Two half-round plastic panels butt along each side of a robot's column, and a hand that shoves the robot lands on that seam. Back both edges there, so that 100 N anywhere along the seam opens no gap.

Radii are from the column's axis, heights from the ground. The panels' inner face has radius 195. Below 535 and above 1,029 they step in to 190. At the foot there is a lug with its top at 488 and an M4 thread beneath it at radius 154. Around the foot a collar leaves radius 165, widening to 187 at 522, and on one side a pump reaches out to 144. At the top a plate's underside lies at 1,050, with a 4.5 mm hole at radius 179 for an M4 × 10 screw from above. The panels lift 7.5 mm and then slide off outward, while this part stays. Two per robot, 3,000 a year.

A push inward on a 562 mm span calls for depth in the radial direction, in little room. An angle of 25 × 25 × 3 mm gives it: with its rounded corner, I is about 7,900 mm⁴. Pushed along one leg, an angle also bends sideways, and that leaves an effective 4,500 mm⁴. With 100 N at mid-height it bends 1.2 mm inward at 45 MPa. The push lands beside the web, so twist adds to that, mostly at the flange's upper end. About 80 MPa is expected there, to be tested, against a yield of 193 for aluminium 5052-H32.

It is laser-cut and bent three times: flange, then both feet. The flange stands 1 mm behind the panels and laps each by 9 mm. It runs from 545 to 1,026, clear of the places where they step in. Below, the web steps inward between collar and pump to reach the lug. The lower foot has a plain hole, the upper one a pressed-in M4 nut, because 3 mm of aluminium holds too little thread.

CAD program (FreeCAD, mm):

```python
"""Stile. Backs both panels at a side seam of the column; it stands on a lug of the collar, and is screwed under the top plate."""

import math
import FreeCAD as App
import Part
from FreeCAD import Vector

WALL = 3  # large mouldings
PLATE = 4  # steel plates
SIDES = (1, -1)
WAIST_Z = 478
WAIST_TOP = WAIST_Z + PLATE
COLLAR_Z = WAIST_TOP + WALL
HEAD_Z = 1050
WAIST_SCREW_R = 154
COLUMN_R = 198
BAY_GAP = 1  # between a bay's rim, or a stile, and the panel
STILE_T, STILE_BEND, STILE_W, STILE_LAP, STILE_SCREW_R = 3, 4, 18, 9, 179  # an angle behind each side seam laps both panels, and takes a hand's push
STILE_Z, STILE_KNEES, STILE_KNEE_R = (545, 1026), (500, 538), 12  # the ends of its flange clear the panels' tongues; below, its web steps in over the collar
PRESS_NUTS = {3: (4.2, 6.35, 1.5), 4: (5.4, 7.9, 2)}  # hole, body and height of self-clinching nuts
CLEAR = {3: 3.4, 4: 4.5, 5: 5.5, 6: 6.6, 8: 9, 10: 11}

YZ = App.Rotation(Vector(1, 1, 1), 120)
XZ = App.Rotation(Vector(1, 0, 0), 90)


def rim(points):
    """The edges of a closed figure; a corner with a third number is rounded by it."""
    corners = []
    for before, here, after in zip([points[-1], *points], points, [*points[1:], points[0]]):
        p = Vector(*here[:2])
        a, b = (Vector(*before[:2]) - p).normalize(), (Vector(*after[:2]) - p).normalize()
        half, r = a.getAngle(b) / 2, here[2] if len(here) > 2 else 0
        if r > 0:
            reach = r / math.tan(half)
            corners.append((p + a * reach, p + (a + b).normalize() * (r / math.sin(half) - r), p + b * reach))
        else:
            corners.append((p,))
    edges = []
    for here, after in zip(corners, [*corners[1:], corners[0]]):
        if len(here) == 3:
            edges.append(Part.Arc(*here).toShape())
        if (after[0] - here[-1]).Length > 1e-6:
            edges.append(Part.LineSegment(here[-1], after[0]).toShape())
    return edges


def figure(points, base=Vector(), rotation=App.Rotation()):
    """The face of a closed figure on a plane."""
    face = Part.Face(Part.Wire(rim(points)))
    face.Placement = App.Placement(base, rotation)
    return face


STILE_FACE, STILE_HEEL, STILE_FOOT_Z = COLUMN_R - WALL - BAY_GAP, STILE_BEND + STILE_T, COLLAR_Z + WALL
STILE_ROOT = STILE_FACE - STILE_HEEL  # where the bend of its flange begins
STILE_X, STILE_Y = STILE_ROOT - STILE_W / 2, -STILE_LAP - STILE_HEEL  # the middle and the back of its web
STILE_LINE = [
    (STILE_LAP, HEAD_Z),
    (STILE_Y, HEAD_Z, STILE_HEEL),
    (STILE_Y, STILE_FOOT_Z, STILE_HEEL),
    (STILE_LAP, STILE_FOOT_Z),
    (STILE_LAP, STILE_FOOT_Z + STILE_T),
    (STILE_Y + STILE_T, STILE_FOOT_Z + STILE_T, STILE_BEND),
    (STILE_Y + STILE_T, HEAD_Z - STILE_T, STILE_BEND),
    (STILE_LAP, HEAD_Z - STILE_T),
]
STILE_FLANGE = [
    (STILE_ROOT - 1, STILE_Y),
    (STILE_FACE, STILE_Y, STILE_HEEL),
    (STILE_FACE, STILE_LAP),
    (STILE_FACE - STILE_T, STILE_LAP),
    (STILE_FACE - STILE_T, STILE_Y + STILE_T, STILE_BEND),
    (STILE_ROOT - 1, STILE_Y + STILE_T),
]


def stile_web(past):
    """The outline of a stile's web in (x, z); its ends run past the feet."""
    middle = [(WAIST_SCREW_R, STILE_FOOT_Z - past, 0), (WAIST_SCREW_R, STILE_KNEES[0], STILE_KNEE_R), (STILE_X, STILE_KNEES[1], STILE_KNEE_R), (STILE_X, HEAD_Z + past, 0)]
    return [(x + s * STILE_W / 2, z, r) for s in SIDES for x, z, r in middle[::s]]


stile = figure(STILE_LINE, rotation=YZ).extrude(Vector(STILE_FACE, 0, 0))
web = figure(stile_web(1), Vector(0, 1 - STILE_Y, 0), XZ).extrude(Vector(0, 2 * (STILE_Y - 1), 0))
flange = figure(STILE_FLANGE, Vector(0, 0, STILE_Z[0])).extrude(Vector(0, 0, STILE_Z[1] - STILE_Z[0]))
stile = stile.common(web).fuse(flange).removeSplitter()

foot_hole = Part.makeCylinder(CLEAR[4] / 2, STILE_T, Vector(WAIST_SCREW_R, 0, STILE_FOOT_Z))
head_hole = Part.makeCylinder(PRESS_NUTS[4][0] / 2, STILE_T, Vector(STILE_SCREW_R, 0, HEAD_Z - STILE_T))
stile = stile.cut(foot_hole).cut(head_hole)

result = stile
Part.show(result)
```
